On a drone's motor shaft, 8 mm in diameter, the rotor bell sits 2.5 mm above the upper ball bearing. An M4 screw at the shaft's end clamps bell, spacer and inner ring together, and this part fills that distance. The bearing is 16 mm across and its inner ring 10.6 mm; the outer ring and the housing round it stand still, level with the inner ring. The rotor turns at up to 5,800 rpm, in rain and dust, and half the motors hang upside down. 800 spacers are needed a year.

Only the inner ring may be touched, yet the bell wants a broad seat, so the spacer is stepped. Its foot is 10.4 mm across, just inside the 10.6 mm ring, and 0.5 mm high. Above it a flange widens to 16 mm and is 2 mm thick.

The flange does two jobs. It seats the bell on one and a half times the foot's diameter, which steadies it, and it covers the whole bearing at a distance of 0.5 mm, so spray and grit are thrown outward before they reach the seal. The same gap keeps it off the outer ring.

The bore is 8.1 mm and slides over the shaft. The whole part is turned. Its two end faces must be parallel, since they are clamped between ring and bell and decide how true the bell runs; the step touches nothing. Stainless 303 cuts freely, doesn't rust, and unlike a plastic ring doesn't creep under the screw's clamping force.

CAD program (OpenSCAD, mm):

```openscad
// Short spacer.

$fn = 96;

POST_TOP = 46;
BEARING_D = 8;
BEARING_OD = 16;
BELL_CEILING = 48.5;
SPACER_D = 10.4;
SHIELD_GAP = 0.5;

BORE = BEARING_D + 0.1;
SHORT_SPACER_L = BELL_CEILING - POST_TOP;
SHORT_SPACER = [
    [BORE / 2, 0],
    [SPACER_D / 2, 0],
    [SPACER_D / 2, SHIELD_GAP],
    [BEARING_OD / 2, SHIELD_GAP],
    [BEARING_OD / 2, SHORT_SPACER_L],
    [BORE / 2, SHORT_SPACER_L]
];

rotate_extrude()
    polygon(SHORT_SPACER);
```
